Each side of a spraying drone carries 5 kg of pesticide in a tank that one person lifts out full, by one hand; 4,000 a year. Measure x from the machine's middle and z from the ground, in mm. The tank is lowered through a frame opening that guides it between x = 111.6 and 215.6 and y = ±67.6. Two ledges at z = 511, x = 142 to 168, reach from there to y = ±99 and carry it, at up to 26 m/s². A sprung hook reaches in to x = 211.5 at z = 490. A bought valve and its nut hang at x = 140 on a 33 mm neck with a 36 × 3.5 thread, mouth at z = 298. The filler cap needs an 81 mm neck with an 84 × 4 thread. A battery fills the space to x = 88.8, and a cover that beyond |y| = 77.6, inboard of x = 123, up to z = 531. The operator must see the level.

A narrow sump goes down through the opening, and a wider body above it rests on the ledges by its shoulders. The sump is 103 × 134 mm, which leaves 0.4 to 0.6 mm at each guide, and holds about 2.6 litres; the body holds the rest.

HDPE resists pesticide, and blow moulding makes the hollow shape in one piece with 1.5 mm walls. Both necks are blown with their threads. A mill opens the filler, and the outlet is drilled.

Outboard of the outlet the sump's floor rises, so liquid there runs back to it. A groove in the outer wall takes the hook. The filler leans 24 degrees outward, away from the battery, which leaves the inner half of the top for a hollow grip, 36 mm wide. The opening under it is only about 50 mm long and 20 mm high, room for two fingers, where a gloved hand needs about 100 × 30 mm, and the filler leaves no length for more. So the hand takes a loop of coated polyester webbing, 25 mm wide and 400 mm round, which is led under the grip and then sewn shut. Less 36 mm under the grip and 100 mm across the hand, 132 mm is left for each side, which gives the hand about 110 mm above the grip. Loose, the loop reaches 175 mm from the grip's middle; the nearest blade passes at 260 mm.

The loop pulls about 30 mm inboard of the full tank's centre of mass. In the frame, some 50 mm deep, this presses the sump against its guides; at a friction of 0.25 that adds about 20 N to the full tank's 53 N, and doesn't jam it. Once free, the tank leans about 10 degrees, and the other hand steers it back in.

The natural wall shows the level. Five ticks, 18 mm apart, mark 3 to 5 litres in steps of half a litre, or one litre for the pair; each is true to about 0.05 litre.

The part in CadQuery (millimetres):

```python
"""Tank."""

import math
import cadquery as cq

ARM_Z = 480
PLATE_T, FRAME_HALF = 2.5, 26
ROOF_Z = ARM_Z + FRAME_HALF
DECK_Z = ROOF_Z + PLATE_T
TANK_WALL, TANK_IN, TANK_OUT, TANK_TOP = 1.5, 92, 256, 622
SUMP_IN = 112
SUMP_OUT = 215
SUMP_Y = 67
HANGER_T = 2.5
CATCH_HOOK_Z = 490
CATCH_BITE = 3.5
SHOULDER_Z = DECK_Z + HANGER_T
FILLER_AT, FILLER_TILT, FILLER_NECK, FILLER_BORE = (221, 0, 656), 24, 81, 68
FILLER_THREAD = 84
FILLER_PITCH = 4
FILLER_START = -10.5
CAP_D = 92
TICK_X, TICK_Z, TICK_PITCH, TICKS = 186, 525, 18, 5
OUTLET_X, OUTLET_Z, OUTLET_NECK, OUTLET_BORE = 140, 298, 33, 25
OUTLET_THREAD = 36
OUTLET_PITCH = 3.5
OUTLET_START = 299.6
BOTH = (1, -1)


def level(z):
    return cq.Workplane("XY", origin=(0, 0, z))


def across(x):
    """The plane at x, drawn in y and z; it faces +X."""
    return cq.Workplane("YZ", origin=(x, 0, 0))


def slope(angle):
    return math.tan(math.radians(angle))


def mirrored(half):
    """An outline from its right half."""
    return [*half, *[(-p[0], *p[1:]) for p in reversed(half)]]


def outline(plane, points):
    """A polygon with round corners; a point's third number is its own radius."""
    corners = [cq.Vector(p[0], p[1]) for p in points]
    path = plane
    for k, (p, corner) in enumerate(zip(points, corners)):
        r = p[2] if len(p) > 2 else 0
        start = corner
        if r:
            before = (corners[k - 1] - corner).normalized()
            after = (corners[(k + 1) % len(corners)] - corner).normalized()
            half = before.getAngle(after) / 2
            start = corner + before * (r / math.tan(half))
            middle = corner + (before + after).normalized() * (r / math.sin(half) - r)
            end = corner + after * (r / math.tan(half))
        path = path.lineTo(start.x, start.y) if k else path.moveTo(start.x, start.y)
        if r:
            path = path.threePointArc((middle.x, middle.y), (end.x, end.y))
    return path.close()


def ruled_loft(*sections):
    return cq.Workplane(obj=cq.Solid.makeLoft([s.val() for s in sections], True))


def turned(profile, plane):
    """Revolves a profile of (radius, height) about the plane's normal."""
    half = cq.Plane(plane.origin, plane.xDir, plane.yDir * -1)
    return outline(cq.Workplane(half), profile).revolve(360, (0, 0, 0), (0, 1, 0))


def thread_coils(profile, pitch, start, quarters):
    """A right-hand thread about Z, in quarter turns; profile: (radius, height) about the helix that begins at start."""
    helix = cq.Wire.makeHelix(pitch, pitch / 4, profile[0][0])
    coil = cq.Solid.sweep(outline(cq.Workplane("XZ"), profile).val(), [], helix, True, True)
    return [coil.moved(cq.Location((0, 0, start + k * pitch / 4), (0, 0, 1), 90 * k)) for k in range(quarters)]


FILLER = cq.Plane(FILLER_AT, (0, 1, 0), (slope(FILLER_TILT), 0, 1))


def tank_body(i=0):
    """The tank's outside, or with an inset i its inside."""
    def waist(x):
        return 74 - 8 * (x - TANK_IN) / (TANK_OUT - TANK_IN) - i

    def plan(z, half):
        return outline(level(z), [*half, *[(x, -y, r) for x, y, r in reversed(half)]])

    def side(points):
        return outline(cq.Workplane("XZ"), points)

    def section(x):
        return outline(across(x), mirrored([(waist(x) + 0.3, TANK_TOP - i, 7 - i), (waist(x) + 0.3, 610 - i, 3 + i), (100.3 - i, 610 - i, 7 - i), (100.3 - i, SHOULDER_Z + i, 4 - i)]))

    floor, sill = SUMP_OUT - CATCH_BITE - 2 - i, CATCH_HOOK_Z - 1.5 - i  # the catch's groove
    sump = (
        ruled_loft(*[plan(z + 0.4 * i, [(SUMP_IN + j, SUMP_Y - j, 12 - j), (SUMP_OUT - j, SUMP_Y - j, 12 - j)])
                     for z, j in ((300, i), (SHOULDER_Z - 2, i), (SHOULDER_Z + 1.3, i - 3.3))])
        .cut(side([(100, 290), (100, 308 + i), (168, 308 + i, 30 - i), (230, 326 + i), (230, 290)]).extrude(90, both=True))
        .edges()
        .filter(lambda e: e.BoundingBox().zmax < 330 and (abs(e.Center().y) > 1 or not 115 < e.Center().x < 210))
        .fillet(8 - i)
        .cut(side([(SUMP_OUT + 1, sill + 1), (floor, sill, 1.5 + i), (floor, CATCH_HOOK_Z + 3 + i / 4, 1.5 + i),
                   (SUMP_OUT + 1, CATCH_HOOK_Z + 13 + 2 * i)]).extrude(90, both=True))
    )

    # a webbing loop, sewn shut round the grip, takes the hand
    handle = (
        side([(TANK_IN + 1 + i, 600, 0), (TANK_IN + 2 + i, 656 - i, 14 - i), (196, 662 - i, 0), (196, 600, 0)])
        .extrude(18 - i, both=True)
        .cut(side([(118 - i, 616.5 - 0.4 * i, 0), (110 - i, 624.5 - 0.4 * i, 5 + i), (110 - i, 640 + i, 5 + i), (156 + i / 6, 643.5 + i, 9 + i), (200, 625 + i, 0),
                   (200, 590, 0), (144.5 - i, 590, 0)]).extrude(25, both=True))
        .edges()
        .filter(lambda e: abs(e.Center().y) > 1 and e.Center().z > 601 and e.Center().x < 195)
        .fillet(4.5 - i)
        .cut(cq.Workplane(FILLER).workplane(offset=-13.5 - i).circle(CAP_D / 2 + 1.5 + i).extrude(30))
    )

    # rounds the ends of the two steps at z = 610, beside the body's higher middle
    ledges = (
        plan(490, [(125.7 + i, 103 - i, 10 - i), (212 - i / 6, 102 - i, 9 - i), (TANK_OUT + 0.6 - i, 84.2 - 0.7 * i, 12 - i)])
        .extrude(120.3 - i)
        .faces(">Z").edges().fillet(5 - i)
        .union(plan(490, [(x, waist(x) + 5.9, 0) for x in (TANK_IN - 5, TANK_OUT + 5)]).extrude(150))
    )

    band = [(175 + i / 4, 99 - i, 0), (177 + i / 4, 100 - i, 0), (211 - i / 4, 100 - i, 0), (213 - i / 4, 99 - i, 0)]  # carries the scale
    neck = FILLER_NECK / 2 - i
    shoulder = cq.Plane((203, 0, 612), FILLER.xDir, (0, 0, 1))
    # from tick to tick is one litre in the pair of tanks
    ticks = (
        cq.Workplane("XY")
        .pushPoints([(TICK_X, s * (100 - i), TICK_Z + k * TICK_PITCH) for s in BOTH for k in range(TICKS)])
        .box(8 + i, 0.8, 1.2 + i)
    )
    return (
        plan(500, [(TANK_IN + i, waist(TANK_IN + i), 12 - i), (126 + i, waist(126 + i), 4 + i), (126 + i, 99 - i, 9 - i), *band, (217 - i / 6, 99 - i, 8 - i),
                   (TANK_OUT - i, 84 - 0.7 * i, 12 - i)])
        .extrude(130)
        .intersect(ruled_loft(section(TANK_IN - 5), section(TANK_OUT + 5)))
        .intersect(side([(TANK_IN - 0.3 + i, SHOULDER_Z - 0.3 + i, 4 - i), (TANK_OUT + 0.3 - i, SHOULDER_Z - 0.3 + i, 4 - i), (TANK_OUT + 0.3 - i, TANK_TOP + 0.3 - i, 8 - i),
                         (TANK_IN - 0.3 + i, TANK_TOP + 0.3 - i, 8 - i)]).extrude(110, both=True))
        .intersect(ledges)
        .union(sump)
        .union(handle)
        .union(turned([(0, -i), (neck, -i, 3 - i), (neck, -24), (0, -24)], FILLER))
        .union(ruled_loft(cq.Workplane(FILLER).workplane(offset=-14 - i).circle(neck + 0.5), cq.Workplane(shoulder).circle(52.5 - i)))
        .union(turned([(0, OUTLET_Z + i), (OUTLET_NECK / 2 - i, OUTLET_Z + i), (OUTLET_NECK / 2 - i, 306.1 + 0.4 * i), (OUTLET_NECK / 2 + 5 - i, 311.1 + 0.4 * i),
                       (0, 311.1 + 0.4 * i)], cq.Plane((OUTLET_X, 0, 0), (1, 0, 0), (0, 0, 1))))
        .cut(ticks)
    )


def blown_thread(neck, crest, pitch, start):
    root = neck / 2 - 0.5
    return thread_coils([(root, -1), (crest / 2, -0.55), (crest / 2, 0.55), (root, 1)], pitch, start, 6)


def tank_skin():
    filler = [coil.moved(cq.Location(FILLER)) for coil in blown_thread(FILLER_NECK, FILLER_THREAD, FILLER_PITCH, FILLER_START)]
    outlet = [coil.moved(cq.Location((OUTLET_X, 0, 0))) for coil in blown_thread(OUTLET_NECK, OUTLET_THREAD, OUTLET_PITCH, OUTLET_START)]
    return (
        tank_body()
        .union(cq.Workplane("XY").newObject(filler))
        .union(cq.Workplane("XY").newObject(outlet))
    )


result = (
    tank_skin()
    .cut(tank_body(TANK_WALL))
    .cut(cq.Workplane(FILLER).circle(FILLER_BORE / 2).extrude(5, both=True))
    .cut(level(OUTLET_Z).moveTo(OUTLET_X, 0).circle(OUTLET_BORE / 2).extrude(5, both=True))
)
```
